Air at about 470 Pa passes from a booth's roof down into a narrow wall cabinet. Design the seal for the joint between them, where two 1 mm sheets are held 2 apart by spacers.

Datum: the middle of the cabinet's top, x along it, y across.
- The top is 1,000 x 130. At both ends, columns 75 long reach 15 further on the passage side. There they are hollow and open at the top.
- The air port is 280 x 70, centred.
- Fourteen M5 screws surround it on a rectangle 320 x 100, with spacers 10 across.
- Four M6 bolts at x ±420, y ±30 have spacers 22 across.
- Lifting eyes at x ±460, y 0 have washers 20 across.
- Cables pass at x ±385, y 0, through holes of 36.

The spacers must stay put while the roof is lowered on. The joint's outer edge must keep out wiping fluid. 300 a year.

Thin sheets can't press much foam, so I put foam only where it works. A full sheet would cover about 106,000 mm²; at about 30 kPa, for a sponge that gives 20 at a squeeze of a quarter, that asks for 3.2 kN. The frame round the port has 17,500 mm² and needs 525 N, or 38 N for each of its 14 screws.

The material is soft closed-cell sponge, self-adhesive, 3 thick. The spacers stop it at 2, a squeeze of a third. It is cut from sheet without a tool, which suits 300 a year.

The port's frame is 18 wide at its ends and 23 along its sides, with the screws running through it. A band at least 8 wide follows the cabinet's edge against fluid. At the columns the sheet under the foam ends at the inner wall, so over an open column the outer 14 of the foam wouldn't be squeezed, and fluid could get in. I've therefore asked the cabinet's designer to close each column's top with a 1 mm plate, 72.6 x 13.6, welded in flush all round. Its two corners on the passage side are rounded to 3, to clear the column's bends. The foam covers these plates, and once they're in, it is squeezed by a third there too; until then, the joint doesn't keep fluid out at the columns. Near each end a narrow rung crosses from edge to edge and carries round eyes, 32 across, for the bolts and lifting eyes. The holes for the M5 and M6 spacers are 0.3 and 0.7 under size, so the foam grips them during assembly. The cable ways stay open.

The part in CadQuery (millimetres):

```python
"""Slim roof seal."""

import math
import cadquery as cq

DEPTH = 1000
SLIM_COLUMN = 145
T = 1
LONG_R = 3
SEAL_FREE = 3
SPACER_HOLE = {4: 7.7, 5: 9.7, 6: 21.3}  # in the foam, which grips them
CORNER_END, CORNER_EDGE, CORNER_PASS = 460, 65, 21  # the eyes from the middle and from the outer skin, their room
SET_BACK = 15  # inner walls behind the columns' edges
SLIM_DEEP = SLIM_COLUMN - SET_BACK
BOLT_END = 420
BOLT_EDGE = 35
PORT_EDGE = 30
PORT_SPAN = 320
PORT_PITCH = 65
PORT_BAND, EDGE_BAND, SEAL_EYE = 18, 8, 32  # roof seals: along the port's screws, under the roof's edge, and round a bolt's spacer
FRAME_DEEP = 75


def grid(span):
    """The four corners of a rectangle."""
    return [(i * span[0] / 2, j * span[1] / 2) for i in (-1, 1) for j in (-1, 1)]


def row(pitch, count):
    return [(k - (count - 1) / 2) * pitch for k in range(count)]


def border(w, h, across, up):
    """Evenly spaced points round a rectangle."""
    return [(a, b) for i, a in enumerate(row(w / (across - 1), across)) for j, b in enumerate(row(h / (up - 1), up))
            if i in (0, across - 1) or j in (0, up - 1)]


def roof_bolts(deep):
    """Along and across a cabinet, from the middle of its end cap."""
    return grid((2 * BOLT_END, deep - 2 * BOLT_EDGE))


def port_screws(deep):
    """Round the openings by which air under pressure reaches the joint between a cabinet and the roof."""
    span = PORT_SPAN, deep - PORT_EDGE
    return border(*span, *[math.ceil(side / PORT_PITCH) + 1 for side in span])


def corner_points(deep):
    """Lifting eyes, from the middle of a cabinet's end cap."""
    return [(x, deep / 2 - CORNER_EDGE) for x in (-CORNER_END, CORNER_END)]


def discs(points, d):
    """Round pieces as thick as the seal."""
    return cq.Workplane("XY").pushPoints(points).circle(d / 2).extrude(SEAL_FREE)


def bars(points, w, h):
    """Square-cornered pieces as thick as the seal."""
    return cq.Workplane("XY").pushPoints(points).rect(w, h).extrude(SEAL_FREE)


def rounded(w, h, r, y=0):
    """A piece with rounded corners, as thick as the seal."""
    return bars([(0, y)], w, h).edges("|Z").fillet(r)


def seal_outline(deep):
    outline = rounded(DEPTH - 2 * T, deep + SET_BACK - 2 * T, LONG_R, -SET_BACK / 2)
    # it follows the inner wall between the columns
    return outline.cut(rounded(DEPTH - 2 * FRAME_DEEP, 2 * SET_BACK, T, -deep / 2 - SET_BACK))


deep = SLIM_DEEP

eyes = corner_points(deep)
seal = (
    seal_outline(deep)
    .cut(rounded(DEPTH - 2 * (T + EDGE_BAND), deep - 2 * (T + EDGE_BAND), LONG_R))
    .union(bars([(0, 0)], PORT_SPAN + PORT_BAND, deep - 2 * T))
    .cut(rounded(PORT_SPAN - PORT_BAND, deep - PORT_EDGE - PORT_BAND, LONG_R))
    # rungs and tabs, whose eyes keep the spacers of bolts and lifting eyes
    .union(bars([(x, 0) for x in row(2 * BOLT_END, 2)], EDGE_BAND, deep - 2 * T))
    .union(bars([(x, eyes[0][1]) for x in row(BOLT_END + CORNER_END, 2)], CORNER_END - BOLT_END, EDGE_BAND))
    .union(discs(roof_bolts(deep) + eyes, SEAL_EYE))
    .cut(discs(roof_bolts(deep), SPACER_HOLE[6]))
    .cut(discs(port_screws(deep), SPACER_HOLE[5]))
    .cut(discs(eyes, CORNER_PASS))
)

result = seal
```
